The upright slide that lifts a dispenser's heads needs a backbone for its guides and belt drive, 300 a year, to carry 63 N of moving weight and 200 N of belt pull. From the motor's axis and front face, the motor has a 38.1 mm spigot and M4 screws on a 47.14 mm square; two 12 mm wide rails, 220 mm long and 58 mm apart, start 20 mm down and sit 10 mm forward; the idler's support takes M4 screws 257 mm down at ±20 mm, and two end stops M5 screws on the centre line at 52 and 232 mm. A carriage behind takes M4 screws from the front, 117.5 and 234.5 mm down at ±39.75 mm, with 4 mm dowels at those heights 10 mm to the right, and the moving slide passes 23 mm forward. A home switch takes M3 screws 32.5 mm down at ±3.5 mm, and its wire leaves to the rear 42 mm down on the centre line. End plates lie 30 mm above the motor's axis and 272 mm below it, with M4 screws at ±39.5 mm, 6 mm forward. A hood behind, 96 mm wide inside, takes M3 screws through its sides, 8 mm above the axis and 80 mm below it, 5 mm forward. An M2 screw enters from the front, 14 mm down and 45.75 mm to the left.

Rails, motor, idler and stops all have to line up along one axis, which suits a constant section. The bed is a 6063-T6 extrusion, 96 mm wide, sawn to 302 mm, milled on the rail seats and drilled.

The right-hand rail lies against a 2 mm shoulder. The other has 0.5 mm of room at its side, so it can be set parallel to the first with no hand-fitting.

Between the rails, a trough 30 mm wide goes down to a 5 mm floor and makes room for the stops and belt. The seats are 10 mm thick, enough for M3 rail threads right through. Outside them, 12 mm thick shoulders take the M4 screws to the carriage, with heads sunk 4.2 mm.

Walls 4.5 mm thick rise to 22 mm along both edges. They stiffen the bed, close the sides and leave 1 mm to the moving slide. The motor's spigot sits in a 38.2 mm bore.

The upper dowel hole is round, 4.02 mm wide, and the lower one is an upright slot, 4.02 mm wide and 6 mm long. On m6 dowels, up to 4.012 mm thick, two round holes 117 mm apart would leave only about 0.01 mm for error in the spacing, too little for a bed and a carriage milled separately, so some beds wouldn't go on. The slot gives the lower dowel nearly 1 mm up and down, and still keeps the bed upright.

The model, in FreeCAD:

```python
"""Z bed, lying on its back. The origin is on the motor's axis, at its front face; x (u) runs down, y (v) to the right and z (w) forward."""

import math
import FreeCAD as App
import Part
from FreeCAD import Vector

PITCH = {2: 0.4, 3: 0.5, 4: 0.7, 5: 0.8, 6: 1, 8: 1.25, 10: 1.5}
CLEAR = {3: 3.4, 4: 4.5, 5: 5.5, 6: 6.6, 10: 11}
HEAD_ROOM = {3: 6, 4: 7.5, 5: 9.5, 6: 11}
DOWEL = 4
SLIP = 0.02
SLOT_PLAY = 2  # room along the slot for the second dowel of a pair
LEAD_IN = 0.5
UP = Vector(0, 0, 1)
DOWN = Vector(0, 0, -1)
RIGHT = Vector(1, 0, 0)
LEFT = Vector(-1, 0, 0)
BOTH = (-1, 1)
BRIDGE_TOP = 492
BEAM_H = 100
BEAM_Z = BRIDGE_TOP - BEAM_H / 2
FLOOR_W, SEAT_W, SHOULDER_W, WALL_W = 5, 10, 12, 22
TROUGH, WALL_V, RAIL_V = 15, 43.5, 29
RAIL_W = 12
RAIL_PITCH = 25
MOTOR_SCREWS = 47.14
SPIGOT = 38.1
BRIDGE_L = 20
BRIDGE_SLOT_V = 20
JACK_GAP = 7
HOME_U = 90
OVERRUN = 2  # from each end of the working travel to its buffer
ANCHOR_L = 40
BUFFER_NOSE = 18
SWITCH_SCREWS = 7
SWITCH_SCREW_U = 32.5
SWITCH_WIRE_U = 42
SPIGOT_SEAT = SPIGOT + 0.1
Z_MOTOR_Z = 618
X_LUG, X_LUG_SCREWS, X_DOWEL_OFF = (52, 65), 79.5, 10
Z_TOP = 656
Z_LENGTH = 318
Z_W = 96
Z_END_T = 8
Z_END_SCREW = (39.5, 6)
Z_HOOD_LAP = 10
Z_HOOD_SCREW_U = (-8, 80)
Z_WALL_SCREW_U = 14
Z_START = Z_MOTOR_Z - Z_TOP + Z_END_T
Z_END = Z_MOTOR_Z - Z_TOP + Z_LENGTH - Z_END_T
Z_RAIL_FROM, Z_RAIL_L, Z_TRAVEL = 20, 220, 100


def drilled(at, along, d, depth):
    return [Part.makeCylinder(d / 2, depth, p, along) for p in at]


def tapped(at, along, m, depth, blind=True):
    holes = drilled(at, along, m, depth)
    if blind:
        r, runout = (m - PITCH[m]) / 2, 2.5 * PITCH[m]
        for p in at:
            end = p + along * depth
            holes.append(Part.makeCylinder(r, runout, end, along))
            holes.append(Part.makeCone(r, 0, r / math.tan(math.radians(59)), end + along * runout, along))
    return holes


def lead_in(at, along, d):
    """Chamfers at the mouths of close holes."""
    return [Part.makeCone(d / 2 + LEAD_IN, d / 2, LEAD_IN, p, along) for p in at]


def counterbored(at, along, m, depth, sunk):
    return drilled(at, along, CLEAR[m], depth) + drilled(at, along, HEAD_ROOM[m], sunk)


def corners(dx, dy, z, x=0, y=0):
    return [Vector(x + i * dx / 2, y + j * dy / 2, z) for i in BOTH for j in BOTH]


def outline(points, x):
    """A face across x through square corners (y, z) or (y, z, radius)."""
    at = [Vector(x, p[0], p[1]) for p in points]
    turns = []
    for i, p in enumerate(points):
        r = p[2] if len(p) == 3 else 0
        a = (at[i - 1] - at[i]).normalize() * r
        b = (at[(i + 1) % len(at)] - at[i]).normalize() * r
        turns.append((at[i] + a, at[i] + (a + b) * (1 - math.sqrt(0.5)), at[i] + b, r))
    edges = []
    for i, (start, middle, end, r) in enumerate(turns):
        edges.append(Part.LineSegment(turns[i - 1][2], start).toShape())
        if r:
            edges.append(Part.Arc(start, middle, end).toShape())
    return Part.Face(Part.Wire(edges))


def symmetric(half):
    return [*half, *[(-p[0], *p[1:]) for p in half[::-1] if p[0]]]


def dowel_slot(d, x, y, depth):
    """A slot along x for the second dowel of a pair."""
    r = (d + SLIP) / 2
    reach = (d + SLOT_PLAY) / 2
    c = reach - r
    wire = Part.Wire([
        Part.LineSegment(Vector(x - c, y - r, 0), Vector(x + c, y - r, 0)).toShape(),
        Part.Arc(Vector(x + c, y - r, 0), Vector(x + reach, y, 0), Vector(x + c, y + r, 0)).toShape(),
        Part.LineSegment(Vector(x + c, y + r, 0), Vector(x - c, y + r, 0)).toShape(),
        Part.Arc(Vector(x - c, y + r, 0), Vector(x - reach, y, 0), Vector(x - c, y - r, 0)).toShape(),
    ])
    return Part.Face(wire).extrude(UP * depth)


def buffer_u():
    reach = ANCHOR_L / 2 + BUFFER_NOSE
    return HOME_U - reach, HOME_U + Z_TRAVEL + 2 * OVERRUN + reach


def rail_holes(length):
    count = length // RAIL_PITCH + 1
    return [(length - (count - 1) * RAIL_PITCH) / 2 + k * RAIL_PITCH for k in range(count)]


def idler_u():
    return Z_RAIL_FROM + Z_RAIL_L + JACK_GAP + BRIDGE_L / 2


def bed_face():
    """Shoulders, rail seats and belt trough, from +v to -v. The rail at +v lies against its shoulder."""
    datum, free = RAIL_V + RAIL_W / 2, -RAIL_V - RAIL_W / 2 - 0.5
    return [(datum, SHOULDER_W), (datum, SEAT_W), (TROUGH, SEAT_W), (TROUGH, FLOOR_W, 1), (-TROUGH, FLOOR_W, 1), (-TROUGH, SEAT_W), (free, SEAT_W), (free, SHOULDER_W)]


def bed_holes():
    return [
        # rails
        *tapped([Vector(Z_RAIL_FROM + u, s * RAIL_V, SEAT_W) for s in BOTH for u in rail_holes(Z_RAIL_L)[::2]], DOWN, 3, SEAT_W, False),
        # motor
        *tapped(corners(MOTOR_SCREWS, MOTOR_SCREWS, SEAT_W), DOWN, 4, SEAT_W, False),
        # idler bridge
        *tapped([Vector(idler_u(), s * BRIDGE_SLOT_V, SEAT_W) for s in BOTH], DOWN, 4, SEAT_W, False),
        # buffers
        *tapped([Vector(u, 0, FLOOR_W) for u in buffer_u()], DOWN, 5, FLOOR_W, False),
        # home switch
        *tapped([Vector(SWITCH_SCREW_U, s * SWITCH_SCREWS / 2, FLOOR_W) for s in BOTH], DOWN, 3, FLOOR_W, False),
        # switch wire
        *drilled([Vector(SWITCH_WIRE_U, 0, FLOOR_W)], DOWN, CLEAR[4], FLOOR_W),
    ]


def motor_seat():
    seat = [Vector(0, 0, 0)]
    return drilled(seat, UP, SPIGOT_SEAT, SEAT_W) + lead_in(seat, UP, SPIGOT_SEAT)


X_LUG_V = sum(X_LUG) / 2
Z_BED_SLOT = dowel_slot(DOWEL, Z_MOTOR_Z - BEAM_Z + X_LUG_V, X_DOWEL_OFF, FLOOR_W)  # for the lower dowel
UPPER_DOWEL = [Vector(Z_MOTOR_Z - BEAM_Z - X_LUG_V, X_DOWEL_OFF, 0)]
Z_BED_HOLES = [
    *bed_holes(),
    # X carriage
    *counterbored(corners(2 * X_LUG_V, X_LUG_SCREWS, SHOULDER_W, Z_MOTOR_Z - BEAM_Z), DOWN, 4, SHOULDER_W, 4.2),
    # upper dowel
    *drilled(UPPER_DOWEL, UP, DOWEL + SLIP, FLOOR_W),
    *lead_in(UPPER_DOWEL, UP, DOWEL + SLIP),
    # wall screw
    *tapped([Vector(Z_WALL_SCREW_U, -(WALL_V + Z_W / 2) / 2, WALL_W)], DOWN, 2, 5),
]
# top plate, bottom plate
for u, way in ((Z_START, RIGHT), (Z_END, LEFT)):
    Z_BED_HOLES += tapped([Vector(u, s * Z_END_SCREW[0], Z_END_SCREW[1]) for s in BOTH], way, 4, 10)
# hood, left and right
for s in BOTH:
    Z_BED_HOLES += tapped([Vector(u, s * Z_W / 2, Z_HOOD_LAP / 2) for u in Z_HOOD_SCREW_U], Vector(0, -s, 0), 3, 7.5)


def z_bed_section():
    side = [(Z_W / 2, 0, 0.5), (Z_W / 2, WALL_W, 2), (WALL_V, WALL_W, 1), (WALL_V, SHOULDER_W, 0.5)]
    return outline(side + bed_face() + symmetric(side)[4:], Z_START)


bed = z_bed_section().extrude(RIGHT * (Z_END - Z_START))
bed = bed.cut(motor_seat())
bed = bed.cut(Z_BED_SLOT)
bed = bed.cut(Z_BED_HOLES)

result = bed.removeSplitter()
Part.show(result)
```
